The front end of an air cylinder needs a part that guides the rod, seals the bore and stops the piston. Distances run back from the housing's front face.

- The housing is 13 mm wide to 3.4 mm, then closes at 20 degrees a side to a 12 mm bore.
- A snap ring in front fills 1.5 to 2.5 mm and must always be able to seat.
- The rod is 5.95 mm.
- Seals to house: a rod seal 6 x 9 x 2.2 mm, open toward the pressure, and an O-ring 10 x 1 mm against the 12 mm bore.
- The piston's rubber bumper, 10.4 mm across, strikes at 8.5 mm.
- Air enters through a 1.2 mm hole in the bore wall at 8.5 mm and needs a way past.
- Loads: 85 N of air, and blows of about 600 N, both forward.
- 4,000 a year, greased once.

Three surfaces must share one axis: the rod's bore and the two outside fits. I turn them, with both seal grooves, in one chucking from 6061-T6 bar, and anodise the part for wear.

It runs from 2.7 to 8.5 mm, which leaves 0.2 mm of float so that the snap ring always seats. The outside is 0.06 mm smaller than the housing, and its cone rests on the housing's cone. The 6 mm bore gives the rod 0.05 mm of play.

Length is short, so the two grooves overlap: the rod seal's is 9 mm across and the O-ring's floor 10.4 mm. The 0.7 mm of metal between them carries the blow at 600 / 21.3 = 28 MPa. The O-ring is squeezed by 0.2 mm, a fifth of its cord.

The last 1.3 mm tapers to 10.4 mm. That opens a way for the air, helps the O-ring on, and still backs the bumper's full width.

The part in CadQuery (millimetres):

```python
"""Collar. The rod's bearing. z is the distance from the body's front face."""

import math
import cadquery as cq

LEAD_IN = 0.3  # chamfer of mouths and ends
RAMP = 30  # degrees, of the lead-ins on rod and collar that a seal passes
BORE_RAMP = 20  # degrees, of the cones that close a seal down into the bore
BORE = 12  # honed; H9 and Ra 0.4 once it is hard anodised
SEAT_D, SEAT_L = 13, 3.4  # wider than the free seals; a cone runs from it into the bore, and stops the collar
RING_AT = 1.5
RING_T = 1
ROD_NOMINAL = 6
COLLAR_PLAY = 0.06
COLLAR_FLOAT = 0.2  # between cone and ring: the ring always seats, and the stroke under pressure is never short
COLLAR_FRONT = RING_AT + RING_T + COLLAR_FLOAT
COLLAR_REAR, COLLAR_TAIL_L = 8.5, 1.3  # the tapered tail leads the tube gasket on, and leaves room for the air; its face takes the bumper
GASKET_CORD = 1
GASKET_AT, GASKET_GROOVE_D, GASKET_GROOVE_W = 5.3, 10.4, 1.3
ROD_SEAL_AT, ROD_SEAL_GROOVE_D, ROD_SEAL_GROOVE_W = 4.4, 9, 2.5


def ramp_length(rise, angle=RAMP):
    return rise / math.tan(math.radians(angle))


def cone_at(diameter):
    """Where the cone between seat and bore has that diameter."""
    return SEAT_L + ramp_length((SEAT_D - diameter) / 2, BORE_RAMP)


def collar_outline():
    """Distance and diameter along the flange, the cone that it rests on, the spigot and the tail."""
    flange_d, spigot_d = SEAT_D - COLLAR_PLAY, BORE - COLLAR_PLAY
    tail_d = spigot_d - 2 * COLLAR_TAIL_L * math.tan(math.radians(RAMP))
    return [(COLLAR_FRONT, flange_d), (cone_at(flange_d), flange_d), (cone_at(spigot_d), spigot_d), (COLLAR_REAR - COLLAR_TAIL_L, spigot_d), (COLLAR_REAR, tail_d)]


# grooves of the tube gasket and the rod seal
grooves = (
    cq.Workplane("XZ")
    .moveTo(GASKET_GROOVE_D / 2, GASKET_AT)
    .rect(GASKET_CORD, GASKET_GROOVE_W, centered=False)
    .moveTo(0, ROD_SEAL_AT)
    .rect(ROD_SEAL_GROOVE_D / 2, ROD_SEAL_GROOVE_W, centered=False)
    .revolve(360, (0, 0), (0, 1))
)

collar = (
    cq.Workplane("XZ")
    .polyline([(0, COLLAR_FRONT), *[(diameter / 2, z) for z, diameter in collar_outline()], (0, COLLAR_REAR)])
    .close()
    .revolve(360, (0, 0), (0, 1))
    .faces(">Z")
    .workplane(origin=(0, 0, 0))
    .hole(ROD_NOMINAL)
    .cut(grooves)
    .faces(">Z")
    .edges(cq.selectors.RadiusNthSelector(0))
    .chamfer(LEAD_IN)
)

result = collar
```
